Where cables and an air hose sweep sideways into the hollow forearm of an industrial arm, this part lines the mouth so that they never rub on iron, although the forearm rolls ±300° and works them to and fro. It sits in a fixed iron sleeve whose Ø168 mm outer face is the datum: the sleeve's bore is Ø116 mm for 20 mm, then steps down to Ø80 mm. On a 146 mm circle three M5 screw heads, Ø8.5 × 5 mm, stand on that face, and midway between them three holes lead to M5 threads that begin 8 mm below it. A thousand a year are wanted, for a dusty hall at 5 to 40 °C.

Cables slide on this part for its whole life, so I choose acetal: it is slippery, and softer than the sleeve. Turning it from tube saves a mould at 1,000 a year.

A Ø115.6 mm spigot fills the sleeve's wide bore down to its step. There an inner lip of Ø78 mm holds the cables off the sleeve's Ø80 mm edge. Its rear chamfer is only 0.5 mm, so that the lip covers the edge with Ø79 mm: a 3 mm chamfer would open it to Ø84 mm at the step, and leave the iron edge bare and 2 mm proud, where slanting cables could rub on it. Ahead of the lip the bore opens to Ø108 mm, which gives them room to bend. The mouth, the flange's rim and the lip's front edge have 3 mm chamfers. The rims of the six holes in the flange's face have 1 mm chamfers, as the cables can touch them as they sweep across, and would chafe on sharp ones.

The Ø168 × 8 mm flange covers the sleeve's face. Three Ø10 mm holes clear the sleeve's screw heads. Three counterbored holes between them take the guide's own M5 screws. These are low-head screws to DIN 7984, whose 3.5 mm heads end 1.5 mm below the flange's face: the usual 5 mm heads would end flush, where the cables could rub on the steel.

The model, in OpenSCAD:

```openscad
// Cable guide. z = 0 lies 8 mm below the sleeve's outer face, and z points out of the sleeve.

$fn = 240;
eps = 0.2;

CLEARANCE = 5.5;    // M5
COUNTERBORE = 10;
FLANGE_PLAY = 0.2;

SEAL_SLEEVE_BORE = 116;
SEAL_SLEEVE_END = 8;
SEAL_SLEEVE_BOLTS = [60, 180, 300];

START = -12;
END = 16;
SPIGOT_D = SEAL_SLEEVE_BORE - 2 * FLANGE_PLAY;
FLANGE_D = 168;
LIP_D = 78;
LIP_END = -5;
BORE_D = 108;
EDGE = 3;
REAR = 0.5;         // so that the lip covers the sleeve's edge

CABLE_GUIDE_BOLTS = [0, 120, 240];
BOLT_CIRCLE = 146;
HEAD_SEAT = 11;     // DIN 7984, with heads 3.5 high

RIM_D = COUNTERBORE - 2;
RIM_LEAD = 2;       // countersunk to 12, which leaves 1 mm chamfers


module on_circle(angles) {
    for (angle = angles)
        rotate(angle) translate([BOLT_CIRCLE / 2, 0, 0]) children();
}

// A stepped round piece along z, with chamfered edges.
module turned() {
    rotate_extrude()
        polygon([
            // outside
            [SPIGOT_D / 2 - EDGE, START],
            [SPIGOT_D / 2, START + EDGE],
            [SPIGOT_D / 2, SEAL_SLEEVE_END],
            [FLANGE_D / 2 - EDGE, SEAL_SLEEVE_END],
            [FLANGE_D / 2, SEAL_SLEEVE_END + EDGE],
            [FLANGE_D / 2, END - EDGE],
            [FLANGE_D / 2 - EDGE, END],
            // inside
            [BORE_D / 2 + EDGE, END],
            [BORE_D / 2, END - EDGE],
            [BORE_D / 2, LIP_END],
            [LIP_D / 2 + EDGE, LIP_END],
            [LIP_D / 2, LIP_END - EDGE],
            [LIP_D / 2, START + REAR],
            [LIP_D / 2 + REAR, START]
        ]);
}

// A hole of the counterbore's width from z up, with a chamfered rim.
module head_hole(z) {
    translate([0, 0, z])
        cylinder(h = END - z + eps, d = COUNTERBORE);
    translate([0, 0, END - RIM_LEAD])
        cylinder(h = RIM_LEAD + eps, r1 = RIM_D / 2, r2 = RIM_D / 2 + RIM_LEAD + eps);
}

difference() {
    turned();

    on_circle(CABLE_GUIDE_BOLTS) {
        head_hole(HEAD_SEAT);
        translate([0, 0, SEAL_SLEEVE_END - 0.5])
            cylinder(h = HEAD_SEAT - SEAL_SLEEVE_END + 0.5 + eps, d = CLEARANCE);
    }

    on_circle(SEAL_SLEEVE_BOLTS)
        head_hole(SEAL_SLEEVE_END - 0.5);
}
```
